The hand of a picking robot bends about one axis (y) and turns its tool about another (x). This housing carries both motions. Origin: where the axes cross.

- Bend bearing: inner ring Ø70, y −59 to −67. A ring gear clamps it from outside, with eight M4 on Ø58. Lip seal for Ø74 at y −52 to −56, on a steel sleeve with a 0.5 mm wall. The forearm's retainer, which holds this seal, reaches y −51.
- Cross shaft on y: bearing pair Ø47, y −45.5 to −63.5; then a Ø41 bevel pinion to y −31.7.
- Tool bearing: outer ring Ø86, x 47 to 55; retainer at x 56, eight M3 on Ø94.
- Bevel ring: Ø79, x 14 to 47.
- Hose tube: Ø54, pressed in behind x 11.
- The forearm's end stands 106 mm from the bend axis.
- Peak torque 65 N·m bending, 35 turning; payload 10 kg.
- Oil inside; 1,500 a year.

Two short cylinders crossing at right angles give this part its shape: a Ø104 barrel for the tool's axis and a trunnion for the bend axis. Investment casting makes the crossing in one piece with little to mill, and A356 suits a mass that every other joint must carry.

The barrel is 54 mm long. Its far corner sweeps √(56² + 52²) = 76 mm from the bend axis, well clear of the forearm's end at 106. Beside the trunnion the barrel is cut flat at y −50, 1 mm clear of the forearm's retainer; at its full radius of 52 it would strike it. Round the tool bearing 9 mm of wall remain, or 7 mm at the flat, and the M3 threads for the tool bearing's retainer run down its middle.

The trunnion nests its bearings: the cross shaft's pair sits inside the Ø70 seat of the bend bearing. The 11.5 mm between them holds the M4 threads for the ring gear. This nesting keeps the hand narrow.

Beside the seat, a Ø73 track takes the seal's sleeve, as a lip would wear bare aluminium. All seats are cut in two set-ups, one for each axis.

The part in build123d (millimetres):

```python
"""Wrist housing."""

import math
from collections import namedtuple
from build123d import *

LEAD_IN = (0.4, 45)
X, Y, Z = Vector(1, 0, 0), Vector(0, 1, 0), Vector(0, 0, 1)
BARREL_R, BARREL_REAR, BARREL_FRONT, BARREL_SIDE = 52, 2, 56, -50
BOND_GAP = 0.02
PITCH = {2.5: 0.45, 3: 0.5, 4: 0.7, 5: 0.8, 6: 1, 8: 1.25, 10: 1.5, 12: 1.75, 16: 2}
J6_TUBE = 54
WRIST_BEARING = (70, 86, 8)
CROSS_BEARING = (30, 47, 9)
WRIST_SEAL = (74, 82, 4)
SLEEVE_WALL = 0.5  # steel sleeves carry the lips that would otherwise run on aluminium
J5_BEARING_Y, TRUNNION_Y, CROSS_BEARING_Y, J6_BEARING_X = -59, -64, -45.5, 47


def tan(degrees):
    return math.tan(math.radians(degrees))


def polar(r, degrees, centre=(0, 0)):
    return centre[0] + r * math.cos(math.radians(degrees)), centre[1] + r * math.sin(math.radians(degrees))


def circle_of(count, d, first=0, centre=(0, 0)):
    return [polar(d / 2, first + 360 * k / count, centre) for k in range(count)]


def side(y, x=0, z=0, way=-1):
    """A plane with x and z as its axes that looks to -y (or to +y, with z reversed)."""
    return Plane((x, y, z), X, Y * way)


def across(x, y=0, z=0, way=1):
    """A plane with y and z as its axes that looks to +x (or to -x, with z reversed)."""
    return Plane((x, y, z), Y, X * way)


def outline(points):
    """A face through corners (x, y) or (x, y, radius)."""
    edges, ends = [], []
    if sum(p[0] * q[1] - q[0] * p[1] for p, q in zip(points, [*points[1:], points[0]])) < 0:
        points = points[::-1]
    for k, p in enumerate(points):
        here = Vector(p[:2])
        a, b = ((Vector(points[j % len(points)][:2]) - here).normalized() for j in (k - 1, k + 1))
        r, half = p[2] if len(p) > 2 else 0, math.radians(a.get_angle(b)) / 2
        ends.append((here + a * (r / math.tan(half)), here + b * (r / math.tan(half))))
        if r:
            edges.append(Edge.make_three_point_arc(ends[-1][0], here + (a + b).normalized() * (r / math.sin(half) - r), ends[-1][1]))
    edges += [Edge.make_line(p[1], q[0]) for p, q in zip(ends, ends[1:] + ends[:1]) if (p[1] - q[0]).length > 1e-6]
    return Face(Wire(edges))


def prism(points, high, plane=Plane.XY, draft=0, edge=0):
    """An outline drawn out along the plane's normal, with draft and a rounded far edge."""
    face = outline(points)
    solid = Solid.extrude_taper(face, Z * high, draft) if draft else Solid.extrude(face, Z * high)
    if edge:
        solid = solid.fillet(edge, solid.edges().group_by(Axis.Z)[-1])
    return solid.moved(plane.location)


def turned(profile, plane=Plane.XY):
    """A profile of (radius, z) corners, revolved about the plane's normal."""
    return Solid.revolve(outline(profile).moved(Plane.XZ.location), 360, Axis.Z).moved(plane.location)


def rod(d, z0, z1, plane=Plane.XY, at=(0, 0)):
    return Solid.make_cylinder(d / 2, z1 - z0, Plane((*at, z0))).moved(plane.location)


Bore = namedtuple("Bore", "name plane d deep cored fit", defaults=(0, LEAD_IN))  # fit: the lead-in of a seat, or False
Spigot = namedtuple("Spigot", "name plane d deep rough")
Pocket = namedtuple("Pocket", "name plane points deep")
Holes = namedtuple("Holes", "name plane points d deep kind through", defaults=("drill", False))  # kind: drill, seat, ream or tap


def shifted(plane, at):
    return Plane(plane.from_local_coords((*at, 0)), plane.x_dir, plane.z_dir)


def tapped(name, plane, points, d, deep, through=False):
    return Holes(name, plane, points, d, deep, "tap", through)


def cutters(f):
    if isinstance(f, Bore):
        if not f.fit:
            return [rod(f.d, -f.deep, 0, f.plane)]
        r, (c, angle) = f.d / 2, f.fit
        return [turned([(0, -f.deep), (r, -f.deep), (r, -c), (r + c * tan(angle), 0), (0, 0)], f.plane)]
    if isinstance(f, Spigot):
        r, c = f.d / 2, LEAD_IN[0]
        return [turned([(r, -f.deep), (f.rough / 2, -f.deep), (f.rough / 2, 0), (r - c, 0), (r, -c)], f.plane)]
    if isinstance(f, Pocket):
        return [prism(f.points, f.deep, f.plane.offset(-f.deep))]
    profile = [(0, 0), (0, -f.deep), (f.d / 2, -f.deep), (f.d / 2, 0)]
    if f.kind == "tap" and not f.through:
        r, z = (f.d - PITCH[f.d]) / 2, -f.deep - 3 * PITCH[f.d]
        profile[1:2] = [(0, z), (r, z), (r, -f.deep)]
    return [turned(profile, shifted(f.plane, at)) for at in f.points]


def machine(features):
    add(Compound([solid for f in features for solid in cutters(f)]), mode=Mode.SUBTRACT)


RETAINER_SCREWS = circle_of(8, 94, 22.5)


def wrist_housing_skin(stock=0):
    with BuildPart() as part:
        add(turned([(0, BARREL_REAR), (BARREL_R - 3, BARREL_REAR), (BARREL_R - 3, BARREL_REAR + 1), (BARREL_R, BARREL_REAR + 10, 10), (BARREL_R, BARREL_FRONT + stock),
                    (0, BARREL_FRONT + stock)], across(0)))
        add(turned([(0, 27.5), (43, 29, 5), (44, -BARREL_SIDE + 2), (40, -BARREL_SIDE + 3), (40, -TRUNNION_Y + stock), (0, -TRUNNION_Y + stock)], side(0)))
    return part.part


J5_RING_SCREWS, WRIST_PILOT = circle_of(8, 58, 22.5), WRIST_BEARING[0] - BOND_GAP
WRIST_HOUSING_CUTS = [
    Spigot("bearing seat", side(TRUNNION_Y), WRIST_PILOT, J5_BEARING_Y - TRUNNION_Y, 84),
    Spigot("seal track", side(J5_BEARING_Y), WRIST_SEAL[0] - 2 * SLEEVE_WALL, BARREL_SIDE - J5_BEARING_Y, 118),
    Bore("cross shaft bearing seat", side(TRUNNION_Y), CROSS_BEARING[1], CROSS_BEARING_Y - TRUNNION_Y),
    Bore("room for the bevel pinion", side(CROSS_BEARING_Y), 43, 15, 0, False),
    tapped("ring gear screws", side(TRUNNION_Y), J5_RING_SCREWS, 4, 10.5),
    Bore("J6 bearing seat", across(BARREL_FRONT), WRIST_BEARING[1] + BOND_GAP, BARREL_FRONT - J6_BEARING_X, 74),
    Bore("room for the bevel ring", across(J6_BEARING_X), 81, 36, 46, False),
    Bore("guard tube seat", across(11), J6_TUBE, 10, 46),
    tapped("retainer screws", across(BARREL_FRONT), RETAINER_SCREWS, 3, 8),
]

with BuildPart() as part:
    add(wrist_housing_skin())
    machine(WRIST_HOUSING_CUTS)

result = part.part
```
